Design the toothed wheel that drives a rubber track on a small demolition machine. The track's steel links are 72 mm apart; between them are windows 42 mm long and 24 mm wide, through a belt 18 mm thick, and the belt's inner face runs on a radius of 128 mm. The wheel fits over a 134 mm hub against a flange with six M10 threads on a 160 mm circle. The drive peaks at 800 N m, and sand and concrete grit get into the mesh all the time. The yearly need is 300.

Twelve links of 72 mm make 864 mm, which is close to the circumference at the middle of the belt, 137 mm from the axis. So the wheel has twelve teeth.

They engage windows with plenty of play, so a laser-cut edge will do and no gear cutting is needed. Each tooth is 29 mm wide at its root in a 42 mm window, tapers to 12 mm and is 17 mm high, just less than the belt. The 20 mm plate leaves 2 mm to each side of the window.

At the peak the belt pulls with 800 / 0.137 = 5.8 kN. Even on one tooth that is only 10 MPa of shear over 29 × 20 mm, so wear decides the material: plate of 450 HB. The 134.4 mm bore centres the wheel on its hub, and six 11 mm holes take the screws.

CAD program (CadQuery, mm):

```python
"""Sprocket."""

import cadquery as cq

CLEAR = {3: 3.4, 4: 4.5, 5: 5.5, 6: 6.6, 8: 9, 10: 11, 12: 13.5, 16: 17.5}
SPROCKET_R = 128
SPROCKET_TEETH, SPROCKET_T, TOOTH = 12, 20, (30, 12, 17)  # width 2 mm inside the rim, width at the tip, height
HUB_D = 134
HUB_BOLT_R = 80
DRIVE_SCREWS = 6

root, tip, height = TOOTH
tooth = (
    cq.Workplane("XY")
    .polyline([(-2, -root / 2), (height, -tip / 2), (height, tip / 2), (-2, root / 2)])
    .close()
    .extrude(SPROCKET_T)
    .edges("|Z and >X")
    .fillet(4)
)
teeth = (
    cq.Workplane("XY")
    .polarArray(SPROCKET_R, 0, 360, SPROCKET_TEETH)
    .eachpoint(lambda loc: tooth.val().moved(loc))
)

sprocket = (
    cq.Workplane("XY")
    .circle(SPROCKET_R)
    .extrude(SPROCKET_T)
    .union(teeth)
    .faces(">Z")
    .workplane(origin=(0, 0, 0))
    .hole(HUB_D + 0.4)
    .polarArray(HUB_BOLT_R, 0, 360, DRIVE_SCREWS)
    .hole(CLEAR[10])
)

result = sprocket
```
